Please design the member that closes the top of a three-limb transformer core. It carries the flux of 15.4 V a turn at 50 Hz with little loss.

Datum: middle of the centre limb, on the yoke's axis; x along, y through the stack, z up.

- Limbs stand at x = −525, 0 and 525. Their sheets are 170 wide out to y ±108, then 160 to ±122, 130 to ±133, 110 to ±137 and 90 to ±141.
- Outer limbs end in 45° mitres, the centre limb in a 90° point on the axis. Successive pairs of sheets have their upper joints shifted along x by 0, −4, −8, 8 and 4 mm.
- An earth strap, 30 x 0.5, enters from above at x 150, y 90, 40 deep.
- Clamps press on the front and back.

It goes on after the coils are in place. One per transformer, 300 a year.

Flux should cross from limb to yoke without crowding, so the yoke repeats the limb's packets: the same five widths at the same depths. The section is 45,660 mm²; at 97% fill, 15.4 V a turn means 1.57 T.

It is a stack of 0.27 mm grain-oriented sheets, sheared and laid by hand. The grain runs along the yoke, and 45° mitres let the flux turn the corner at the joint. The widest sheet is 1220 mm along its upper edge and has a V notch below for the centre limb's point. The notch and mitres shift in the limbs' five steps, so each joint is bridged by neighbouring sheets.

A loose stack also suits the assembly, since the sheets can be laced in over the coils. There are no bolt holes, which would narrow the path. The earth strap needs no fastening here: two sheets part round it for 40 mm, and the clamps' pressure holds it.

CAD program (build123d, mm):

```python
"""Upper yoke."""

from build123d import *

PITCH = 525
HANGING = (Align.CENTER, Align.CENTER, Align.MAX)
CORE_STEPS = [(170, 108), (160, 122), (130, 133), (110, 137), (90, 141)]
(CORE_W, MAIN_PACKET_Y), CORE_Y, SHEET_T = CORE_STEPS[0], CORE_STEPS[-1][1], 0.27
CORE_LAPS = (0, 4, 8, -8, -4)  # along x in the lower yoke; turned over, the upper yoke has the opposite signs
BOOK_T = 12  # the solid shows one step for each book of sheets; the real sheets are laid two to a step
CORE_BOOKS = [(CORE_W, y) for y in range(BOOK_T, MAIN_PACKET_Y + 1, BOOK_T)] + CORE_STEPS[1:]
STRAP_X = 150
STRAP_Y = 90
STRAP_W = 30
STRAP_T = 0.5
STRAP_TUCK = 40


def stacked(sheet):
    """A stepped stack along y; sheet(h, lap) gives the corners (x, z) of a sheet that is 2 h wide, with its joints shifted by lap."""
    faces = [0] + [depth for _, depth in CORE_BOOKS]
    with BuildPart() as stack:
        for k, (width, depth) in enumerate(CORE_BOOKS):
            with BuildSketch(Plane.XZ.offset(faces[k])):
                Polygon(*sheet(width / 2, CORE_LAPS[k % len(CORE_LAPS)]), align=None)
            extrude(amount=depth - faces[k])
        mirror(about=Plane.XZ)
    return stack.part


def yoke_sheet(h, lap):
    return [(lap - PITCH - h, -h), (lap + PITCH + h, -h), (lap + PITCH - h, h), (lap + h, h), (lap, 0), (lap - h, h), (lap - PITCH + h, h)]


def make_lower_yoke():
    return stacked(yoke_sheet)


with BuildPart() as yoke:
    add(make_lower_yoke(), rotation=(0, 180, 0))
    with Locations((STRAP_X, STRAP_Y, CORE_W / 2)):
        Box(STRAP_W, STRAP_T, STRAP_TUCK, align=HANGING, mode=Mode.SUBTRACT)

result = yoke.part
```
